- A pivot for one arm of a scissor jack, fixed in the jack's base. 400,000 a year.
- Datum: the middle of its length. The base's two walls are 2.5 mm thick, with outer faces 23.6 mm either side, and yield at 355 MPa.
- The arm fills the space between them to 0.3 mm a side and turns through 81°. It bears on 7.5 mm of length next to each wall.
- The arm pushes with up to 13.3 kN across the axis, half at each end.
- The arm must stay free to turn after fitting, and the pivot must never work loose.
- Outside the walls, moving parts come no nearer than 14 mm to the axis.
- It is fitted from one side, then painted over with the base.

The thin base walls and the rivet's own bending decide the diameter. At 9 mm each bears 6,650 N / (9 x 2.5) = 295 MPa; at 7 mm it would be 380 MPa, past their yield. The arm then bears at 6,650 / (9 x 7.5) = 98 MPa, and each shear plane carries 6,650 / 63.6 = 105 MPa.

Bending stresses the rivet most. From the middle of a wall to the middle of the arm's bearing is 1.25 + 0.3 + 3.75 = 5.3 mm, so the rivet's skin sees up to 6,650 x 5.3 / 71.6 = 492 MPa. Unhardened wire may yield there and take a slight set under full load. The whole section gives way only if the steel yields below 6,650 x 5.3 / 121.5 = 290 MPa, so the wire must be ordered drawn to a yield of at least 400 MPa.

A rivet needs no thread or clip that could come loose. It is cold headed from 23MnB4 wire, a steel that still upsets well when the tail is spun over at assembly. As set, both ends are domes 13 mm across and 2.5 mm high, well inside the 14 mm radius left by the moving parts.

The grip is 47.2 mm, the exact width over the base's walls. The tail is spun to that length, not squeezed further, so the walls are not drawn in on the arm. The paint put on afterwards covers the worked tail.

The model, in CadQuery:

```python
"""Base rivet."""

import math

import cadquery as cq

T, BRACKET_T = 2, 2.5        # arms; base and saddle
PLAY = 0.3                   # beside an arm and round its pins, with room for the powder coat
UPPER_HALF = 17
UPPER_COLLAR = 1.5                        # it spaces the upper arm's end inside the lower arm's
LOWER_HALF = UPPER_HALF + UPPER_COLLAR + PLAY + T
BASE_HALF = LOWER_HALF + PLAY + BRACKET_T
RIVET_D, HEAD_D, HEAD_H, HEAD_RIM = 9, 13, 2.5, 0.6
DOME_R = ((HEAD_D / 2) ** 2 + (HEAD_H - HEAD_RIM) ** 2) / 2 / (HEAD_H - HEAD_RIM)
half = BASE_HALF

apex, rim = (0, half + HEAD_H), (HEAD_D / 2, half + HEAD_RIM)
mid_angle = math.asin(HEAD_D / 2 / DOME_R) / 2
dome_mid = (DOME_R * math.sin(mid_angle), apex[1] - DOME_R * (1 - math.cos(mid_angle)))

pin = (
    cq.Workplane("XZ")
    .polyline([(0, 0), (RIVET_D / 2, 0), (RIVET_D / 2, half), (HEAD_D / 2, half), rim])
    .threePointArc(dome_mid, apex)
    .close()
    .revolve(360, (0, 0, 0), (0, 1, 0))
    .mirror("XY", union=True)  # the upset tail
)

result = pin
```
